Two jobs meet in this part of a cleanroom robot's shoulder: it clamps the main bearings' outer rings, and it keeps their dust from the clean air above. Nothing may rub. Heights are in mm from the upper face of the top bearing.

- Bearing: 42 outside. Only the outer ring may be touched, outside a 38 diameter; the inner ring and shield must stay free.
- Housing: internal thread M43 x 0.5 from 0.5 to 3. The robot's top surface is at 3, and nothing may stand above it.
- A collar turns with the shaft inside this part: 33.5 diameter up to 1.9, then 35 diameter to 5.
- Access for tightening is from above only, before the shaft goes in.
- Quantity: 150 a year.

A threaded ring can do both jobs if its bore follows the collar. I turn it from 303 stainless, which needs no plating that could flake, with the clamping face and thread cut in one chucking so that the face pulls square on the bearing.

The ring is 3 mm high and ends flush with the robot's top. Its bore starts at 38 mm for 0.6 mm, so only the outer ring is pressed and the shield stays free. It then narrows to 34.1 mm and opens again to 35.6 mm at a height of 1.6 mm. Against the collar's 33.5 and 35 mm, that leaves 0.3 mm all round, and 0.3 mm under the collar's step. Dust has to turn two corners to get out, and nothing touches.

A slot 2 mm wide and 1 mm deep runs across the top for a spanner. Its two ends are the labyrinth's weak spots: there the ring's wall rises only 0.1 mm past the collar's step, against 1.1 mm elsewhere.

CAD program (CadQuery, mm):

```python
"""Main clamp ring. Clamps the main bearings' outer rings, and makes a labyrinth with the collar."""

import cadquery as cq

LINK = 120  # length of the box that cuts the slot; anything longer than the ring is wide will do
EDGE = 0.2  # lead-in on turned edges
MAIN_INNER_LAND, MAIN_OUTER_LAND = 33.5, 38
SPANNER_SLOT = (2, 1)
RING_H = 3
MAIN_RING_THREAD = 43
LABYRINTH = 0.3  # the stepped gap round the collar, between the bearings and the clean air
COLLAR_D, COLLAR_STEP = 35, 1.9

thread_r = MAIN_RING_THREAD / 2
recess_r, recess_top = MAIN_OUTER_LAND / 2, 0.6
land_r, land_top = MAIN_INNER_LAND / 2 + LABYRINTH, COLLAR_STEP - LABYRINTH
collar_r = COLLAR_D / 2 + LABYRINTH

section = [
    # outside, from the bottom up
    (thread_r - EDGE, 0),
    (thread_r, EDGE),
    (thread_r, RING_H - EDGE),
    (thread_r - EDGE, RING_H),
    # bore, from the top down
    (collar_r + EDGE, RING_H),
    (collar_r, RING_H - EDGE),
    (collar_r, land_top),
    (land_r + EDGE, land_top),
    (land_r, land_top - EDGE),
    (land_r, recess_top + EDGE),
    (land_r + EDGE, recess_top),
    (recess_r, recess_top),
    (recess_r, EDGE),
    (recess_r + EDGE, 0),
]

ring = cq.Workplane("XZ").polyline(section).close().revolve(360, (0, 0), (0, 1))
slot = cq.Workplane("XY", origin=(0, 0, RING_H)).box(LINK, SPANNER_SLOT[0], 2 * SPANNER_SLOT[1])

result = ring.cut(slot)
```
